Lay out one phase of a 12-pole, three-phase generator winding: six coils in series. Three phases go into each machine, 9,000 a year, placed by hand coil by coil.

Sizes are from the shaft axis and the core's end faces. The core is 46 mm long with 36 slots at 10 degrees. One phase uses every third slot; the next phases start 20 and 40 degrees on, and all three must pass each other outside the core. Lined and closed, a slot is free from 57 to 77.25 mm radius. The slots have round bottoms between teeth of an even 4.7 mm width, and their paper liner is 0.25 mm thick. Each slot takes one bundle of 28 turns, four 0.85 mm strands to a turn, 63.6 mm² of copper.

Beyond the core, keep clear of the rotor at 54.3 mm radius, of housing bosses at 78 mm radius and of the housing's end walls 23.5 mm away. Paper collars stand 2.5 mm out of the slots. Class F.

Each coil spans three slots, 30 degrees, which is one pole of twelve, so it catches the pole's whole flux. The coils are enamelled copper, wound on formers, laid in by hand and varnished.

The trouble is the crossing outside the core. Each coil end therefore starts in an outer layer at 71.6 mm radius and steps to an inner one at 61.6 mm. The next phase's coil, 20 degrees on, can then start outside it, and all 18 overlap like a basket's weave with one coil shape.

A coil end is 9 mm wide and 14 mm high with rounded top edges, 122 mm² for 63.6 mm² of copper. Together the layers reach from 57.1 to 76.1 mm radius, clear of rotor and bosses.

The bundle leaves the slot straight for 3 mm, past the paper collar, and the ends stop 20 mm from the core. Five links, 1.6 mm thick, join the six coils on top of one end, leaving 1.9 mm to the wall.

The part in CadQuery (millimetres):

```python
"""Phase winding. One phase: six coils in series, each spanning three slots. The coil ends of all phases overlap like a basket's weave.

The origin is on the shaft axis at the middle of the core, whose end faces lie at z = -23 and 23.
"""

import math
import cadquery as cq

STACK = 46
SLOTS = 36
POLES = 12
SLOT_PITCH, POLE_PITCH = 360 / SLOTS, 360 / POLES
TOOTH_W = 4.7
TIP_R = 56
SLOT_END_R = 77.5
LINER_T = 0.25
WEDGE_T = 1
COIL_OUT_R, COIL_IN_R, COIL_W = 71.6, 61.6, 9  # the coil ends lie in two layers
COIL_FROM, COIL_STEP, COIL_ROUND = 2.5, 12, 3  # degrees from a slot to where its coil end begins, and to where it changes layer
FLARE_FROM, FLARE_TO, COIL_H = 3, 6, 20  # heights above the core
FLARE_D, FLARE_W, LINK_W = 11.5, 10.5, 1.6  # the bundle where it leaves a slot; the sleeved link from coil to coil


def tan(degrees):
    return math.tan(math.radians(degrees))


def polar(r, degrees):
    return r * math.cos(math.radians(degrees)), r * math.sin(math.radians(degrees))


def slot_round(inset=0):
    """Centre and radius of a slot's round bottom, between teeth of even width."""
    sine = math.sin(math.radians(SLOT_PITCH / 2))
    centre = (SLOT_END_R + TOOTH_W / 2) / (1 + sine)
    return centre, SLOT_END_R - centre - inset


def slot_section(start, inset=0):
    """A slot along +x from the radius start, smaller all round by inset."""
    centre, r = slot_round(inset)
    dx, y = polar(r, 90 + SLOT_PITCH / 2)
    x = centre + dx
    half = y - (x - start) * tan(SLOT_PITCH / 2)
    return (
        cq.Workplane("XY")
        .moveTo(x, y)
        .lineTo(start, half)
        .lineTo(start, -half)
        .lineTo(x, -y)
        .threePointArc((centre + r, 0), (x, y))
        .close()
    )


top, spread = STACK / 2 + COIL_H, (FLARE_D - COIL_W) / 2

path = cq.Wire.makePolygon([
    cq.Vector(*polar(COIL_OUT_R, COIL_FROM)),
    cq.Vector(*polar(COIL_OUT_R, COIL_STEP)),
    cq.Vector(*polar(COIL_IN_R, POLE_PITCH - COIL_STEP)),
    cq.Vector(*polar(COIL_IN_R, POLE_PITCH - COIL_FROM)),
]).fillet(COIL_W)
coil = (
    cq.Workplane("XY")
    .newObject([path])
    .toPending()
    .offset2D(COIL_W / 2)
    .extrude(COIL_H - FLARE_TO)
    .translate((0, 0, STACK / 2 + FLARE_TO))
    .faces(">Z")
    .edges()
    .fillet(COIL_ROUND)
)
for angle, r in (0, COIL_OUT_R - spread), (POLE_PITCH, COIL_IN_R + spread):
    side = (
        slot_section(TIP_R + WEDGE_T, LINER_T)
        .extrude(STACK / 2 + FLARE_FROM)
        .faces(">Z")
        .wires()
        .toPending()
        .workplane(offset=FLARE_TO - FLARE_FROM)
        .moveTo(r, 0)
        .rect(FLARE_D, FLARE_W)
        .loft(ruled=True)
    )
    coil = coil.union(side.rotate((0, 0, 0), (0, 0, 1), angle))
coil = coil.mirror("XY", union=True)

ends = polar(COIL_IN_R, POLE_PITCH - 2 * COIL_FROM), polar(COIL_OUT_R, 2 * POLE_PITCH + 2 * COIL_FROM)
arc = cq.Edge.makeThreePointArc(
    cq.Vector(*ends[0]),
    cq.Vector(*polar((COIL_IN_R + COIL_OUT_R) / 2, 1.5 * POLE_PITCH)),
    cq.Vector(*ends[1]),
)


def beside(t, distance):
    """The point at t along the link's centre line, moved outward by distance."""
    p = arc.positionAt(t)
    p = p + (p - arc.arcCenter()).normalized() * distance
    return p.x, p.y


link = (
    cq.Workplane("XY", origin=(0, 0, top))
    .moveTo(*beside(0, -LINK_W / 2))
    .threePointArc(beside(0.5, -LINK_W / 2), beside(1, -LINK_W / 2))
    .tangentArcPoint(beside(1, LINK_W / 2), relative=False)
    .threePointArc(beside(0.5, LINK_W / 2), beside(0, LINK_W / 2))
    .tangentArcPoint(beside(0, -LINK_W / 2), relative=False)
    .close()
    .extrude(LINK_W)
)

phase = coil
for i in range(1, POLES // 2):
    phase = phase.union(coil.rotate((0, 0, 0), (0, 0, 1), i * 2 * POLE_PITCH))
for i in range(POLES // 2 - 1):
    phase = phase.union(link.rotate((0, 0, 0), (0, 0, 1), i * 2 * POLE_PITCH))

result = phase
```
